This is the straight upper leg of a 45 degree pool-hose elbow. A control valve or another male hose end plugs into it, and owners grip it with wet hands to pull the joint apart.

The bend below it ends in a shoulder 41.5 mm across. From that shoulder a cone stands up, 39.8 mm at its foot and 39 mm after 4 mm, with a short chamfer to its end at 4.5 mm. Your part goes over the cone and stays there for good, airtight at 0.5 bar of vacuum.

The male ends are 36.5 mm at the tip and taper 1:20. They should seat at least 20 mm deep and have 6 mm or more left to wedge further as things wear. They must never push against the joint below. Pool chemicals and full sun, 20,000 a year.

Both the joint and the socket are round, so the part is a plain sleeve, 35 mm long. It is moulded in PP to spin weld to a PP bend, with a core drawn out of each end. Plain PP turns brittle in full sun, so the grade must be UV-stabilised.

The lower end has a cone to match the one on the bend. It melts home until the sleeve meets the shoulder. Over that cone a plain 41.5 mm sleeve would be only about 1.2 mm thick. The first of four coarse ribs therefore sits right there and makes it about 2.8 mm.

The model shows the sleeve as moulded. A cone of the welded size would overlap the bend's by only 0.04 mm a side, which moulding scatter can use up: too little to melt into a sure seal. This cone is therefore 0.3 mm narrower across, all along, and overlaps by 0.19 mm a side. The sleeve starts about 1.9 mm above the shoulder and melts down to it.

The ribs stand 1.6 mm high at 7.7 mm pitch and give wet hands a grip.

The socket follows the 1:20 taper and is 37.6 mm wide at the mouth, so a male end seats 22 mm deep. The taper runs on for another 8 mm before the weld, so a worn or hard-pushed end wedges in the socket and its tip stays off the weld. The push itself still runs down the sleeve and into the shoulder.

The model, in FreeCAD:

```python
"""Elbow upper leg. A ribbed sleeve. Its cone melts home on the spigot's as far as the shoulder; drawn as moulded, with the melt allowance.
Z runs up the leg from the middle of the bend, so the shoulder lies at Z = 11"""

import FreeCAD as App
import Part
from FreeCAD import Vector

CUFF_TIP_D = 36.5
CUFF_TAPER = 1 / 20
CUFF_SEAT = 28
ELBOW_LEG = 46
ELBOW_D = 41.5
ELBOW_SEAM, ELBOW_LAP, ELBOW_LAP_R = 11, 4.5, (19.9, 19.5)  # the welded lap under the first coarse rib
ELBOW_MELT = 0.15  # the sleeve's cone is moulded so much narrower a side, to melt into a sure seal
ELBOW_UPPER_SEAT = 22  # how deep a male end goes into the upper leg, so that it wedges well before it meets the weld


def flat(points):
    return Part.Face(Part.makePolygon([*points, points[0]]))


def turned(points):
    """A solid of revolution about Z from (radius, height) points."""
    return flat([Vector(r, 0, z) for r, z in points]).revolve(Vector(0, 0, 0), Vector(0, 0, 1), 360)


def cuff_r(run):
    """The radius of the hose taper, so far from a male end's tip."""
    return (CUFF_TIP_D + run * CUFF_TAPER) / 2


def elbow_socket(start, seat=CUFF_SEAT):
    """A socket for the 38 mm hose taper as (radius, distance from the bend) points."""
    return [*((cuff_r(seat - ELBOW_LEG + d), d) for d in (start, ELBOW_LEG - 0.5)), (cuff_r(seat) + 0.4, ELBOW_LEG)]


r, end = ELBOW_D / 2, ELBOW_SEAM + ELBOW_LAP
ribs = [(r + h, ELBOW_SEAM + d + 7.7 * k) for k in range(4) for h, d in ((0, 0), (1.6, 1.2), (1.6, 4), (0, 5.2), (-0.4, 5.7), (-0.4, 7.2))]
rim = [(r + 0.6, ELBOW_LEG - 3), (r + 0.6, ELBOW_LEG - 1), (r - 0.4, ELBOW_LEG)]
cone = [(x - ELBOW_MELT, z) for x, z in ((ELBOW_LAP_R[1] - 0.1, end + 0.05), (ELBOW_LAP_R[0] - 0.07, ELBOW_SEAM + 0.4), (ELBOW_LAP_R[0] + 0.1, ELBOW_SEAM + 0.09))]
leg = turned([*ribs, *rim, *reversed(elbow_socket(end + 0.05, ELBOW_UPPER_SEAT)), *cone])

result = leg
Part.show(result)
```
